- Encloses the mains connections of one heating zone, under a 2 mm pan below the insulation of a hot table. 100 a year.
- Datum: the zone's middle (x), the table's centreline (y, to the rear), the pan's underside (z).
- Room: between bearers at x ±103, 50 deep; a rail's face is at y 500.
- A grommet for the heater leads passes pan and roof through a 32 hole at (0, 458).
- An M10 earth post hangs from the hot plate at (35, 298), down to z -33. It moves up to 11 along x, either way depending on the zone. A nut, 18.5 across corners, is already on it when the box goes up.
- Terminal block: foot 122 x 34, height 24, 4.2 screws at (±55, 373).
- Fixing screws into the pan, 4.2: (-8, 290) and (55, 460).
- M25 cable gland at x -45, facing the front.
- A lid closes it from below. Air is at about 50 °C.

The wiring is done from underneath, so the box is a roof with four walls and is open below. It is laser-cut from 1.5 galvanised sheet and folded, which needs no paint and earths itself through its screws.

At 150 x 220 x 50 it uses the depth of the bearers. Two feet, 16 wide, turn outward at the bottom with pilot holes for the lid's screws. They bring the width to 182, which still leaves 12 to each bearer. The feet are folded first, then the walls.

The earth post decides the roof's largest opening, a slot of 46 x 20. An M10 post in its middle has 18 of travel each way for the 11 needed, and the 20 width passes the nut already on the post. The gland sits at half height in the front wall through a 25.5 hole, and 5 mm holes take the 4.2 screws.

The part in CadQuery (millimetres):

```python
"""Terminal box. The origin is the middle of the roof's upper face, which lies on the pan at y 376 from the table's centreline."""

import cadquery as cq

SHEET = 1.5
GROWTH_SLOT = (46, 20)
TERMINAL_BOX_L, TERMINAL_BOX_W, TERMINAL_BOX_H, TERMINAL_BOX_Y, TERMINAL_GLAND_X = 150, 220, 50, 376, -45
LID_FOOT = 16
ROOF_SCREWS = [(-8, 290), (55, 460)]
LID_SCREW_X = TERMINAL_BOX_L / 2 + LID_FOOT / 2
BLOCK_Y = 373
BLOCK_SCREW_PITCH = 110
GROMMET_Y = 458
GROMMET_HOLE = 32
EARTH_POST_AT = (35, 298)
BACK_PILOT = 3.2
BACK_HOLE = 5
POWER_GLAND = 25
GLAND_PLAY = 0.5
BEND = 2 * SHEET  # outside radius of a fold; the inside radius is SHEET


def in_roof(places):
    return [(x, y - TERMINAL_BOX_Y) for x, y in places]


EARTH_POSTS = [EARTH_POST_AT]
BLOCK_SCREWS = [(-BLOCK_SCREW_PITCH / 2, BLOCK_Y), (BLOCK_SCREW_PITCH / 2, BLOCK_Y)]

half, depth, inner = TERMINAL_BOX_L / 2, TERMINAL_BOX_H, TERMINAL_BOX_W / 2 - 2 * SHEET
end = TERMINAL_BOX_W / 2

# roof and end walls
channel = (
    cq.Workplane("YZ")
    .moveTo(0, 0)
    .lineTo(end - BEND, 0)
    .tangentArcPoint((end, -BEND), relative=False)
    .lineTo(end, -depth)
    .lineTo(end - SHEET, -depth)
    .lineTo(end - SHEET, -BEND)
    .tangentArcPoint((end - BEND, -SHEET), relative=False)
    .lineTo(0, -SHEET)
    .close()
    .extrude(half - 2 * SHEET, both=True)
    .mirror("XZ", union=True)
)

# roof and side walls, with the feet turned outwards
hat = (
    cq.Workplane("XZ")
    .moveTo(0, 0)
    .lineTo(half - BEND, 0)
    .tangentArcPoint((half, -BEND), relative=False)
    .lineTo(half, BEND - depth)
    .tangentArcPoint((half + SHEET, SHEET - depth), relative=False)
    .lineTo(half + LID_FOOT, SHEET - depth)
    .lineTo(half + LID_FOOT, -depth)
    .lineTo(half + SHEET, -depth)
    .tangentArcPoint((half - SHEET, BEND - depth), relative=False)
    .lineTo(half - SHEET, -BEND)
    .tangentArcPoint((half - BEND, -SHEET), relative=False)
    .lineTo(0, -SHEET)
    .close()
    .extrude(inner, both=True)
    .mirror("YZ", union=True)
)

roof = cq.Workplane("XY")
end_wall = cq.Workplane("XZ", origin=(0, -end, 0))
feet = cq.Workplane("XY", origin=(0, 0, SHEET - depth))

result = (
    channel.union(hat)
    .copyWorkplane(roof)
    .pushPoints(in_roof([(0, GROMMET_Y)]))
    .hole(GROMMET_HOLE, SHEET)
    .copyWorkplane(roof)
    .pushPoints(in_roof(ROOF_SCREWS + BLOCK_SCREWS))
    .hole(BACK_HOLE, SHEET)
    .copyWorkplane(roof)
    .pushPoints(in_roof(EARTH_POSTS))
    .slot2D(*GROWTH_SLOT)
    .cutBlind(-SHEET)
    .copyWorkplane(end_wall)
    .pushPoints([(TERMINAL_GLAND_X, -depth / 2)])
    .hole(POWER_GLAND + GLAND_PLAY, 2 * SHEET)
    .copyWorkplane(feet)
    .rarray(2 * LID_SCREW_X, 1, 2, 1)
    .hole(BACK_PILOT, SHEET)
)
```
